- Closes the water end of a piston ballast tank in a submarine, and lets water in and out.
- Acrylic tube: bore 100, outside 110. Its end opens to 102 over the first 3 mm.
- Four M5 tie rods at ±45 mm, in a square about the tube's axis, hold the tank together.
- A 3 mm bracket plate lies against the outer face, with a 42 mm window in its middle for a hose elbow. The elbow has a G1/4 thread 10 mm long.
- The piston stops against the inner face, with up to 900 N if the motor overruns.
- Ballast lies 57 mm below the axis, and a tray 64 mm above it.
- Fresh water inside, 0.3 bar; dry air outside.
- Four a year.

A round cap that reached past the tie rods would need a radius of more than 64 mm and foul the ballast at 57. So I turn a 140 mm disc of acetal, which neither rusts nor swells much, and mill it to 112 mm square. That clears the ballast by 1 mm and keeps plastic round the 5.5 mm rod holes.

The flange is 14 mm thick. Taken alone across the rods, less the port, 900 N bends it with 900 x 90/4 = 20,000 N mm, or about 6 MPa. The spigot behind it only helps.

That spigot is 99.6 mm in diameter and 12 long. Its groove starts 4 mm in, past the tube's lead-in, and is 95.2 in diameter: 2.4 mm of room for a 3 mm O-ring, a squeeze of 20%. The G1/4 port goes through the middle, threaded 14 deep, so the elbow's whole thread finds grip.

CAD program (FreeCAD, mm):

```python
"""Wet cap. Z runs along the tube's axis, from the cap's outer face into the tube; Y is up in the boat."""

import FreeCAD as App
import Part
from FreeCAD import Vector

SIDES = (1, -1)
FAR = 400
G14_D = 13.157
G14_PITCH = 1.337
BORE = 100
CAP_W = 112
CAP_D = 140
WET_T = 14
WET_SPIGOT = 12
TIE = 45
CAP_GROOVE = (95.2, 18, 4)


def drill(d, depth, x=0, y=0, above=1):
    """A cutter for a hole along Z, starting outside the cap's outer face."""
    return Part.makeCylinder(d / 2, depth + above, Vector(x, y, -above))


def turned(outside):
    """The blank of a turned piece, about Z, from points (diameter, z)."""
    points = [Vector(d / 2, 0, z) for d, z in outside]
    outline = Part.Face(Part.makePolygon(points + points[:1]))
    return outline.revolve(Vector(0, 0, 0), Vector(0, 0, 1), 360)


TIES = [(x * TIE, y * TIE) for y in SIDES for x in SIDES]
PLUG_D = BORE - 0.4

edge = 1
length = WET_T + WET_SPIGOT
groove_d, groove_z, groove_width = CAP_GROOVE

WET_CAP = [
    (0, 0),
    (CAP_D - 2 * edge, 0),
    (CAP_D, edge),
    (CAP_D, WET_T - edge),
    (CAP_D - 2 * edge, WET_T),
    (PLUG_D, WET_T),
    (PLUG_D, groove_z),
    (groove_d, groove_z),
    (groove_d, groove_z + groove_width),
    (PLUG_D, groove_z + groove_width),
    (PLUG_D, length - edge),
    (PLUG_D - 2 * edge, length),
    (0, length),
]

part = turned(WET_CAP)
part = part.common(Part.makeBox(CAP_W, CAP_W, FAR, Vector(-CAP_W / 2, -CAP_W / 2, -FAR / 2)))

for x, y in TIES:
    part = part.cut(drill(5.5, WET_T + 1, x, y))

# The port is tapped through the flange, with the core hole going on through the spigot
part = part.cut(drill(G14_D - G14_PITCH, length + 1))
part = part.cut(drill(G14_D, WET_T))

result = part
Part.show(result)
```
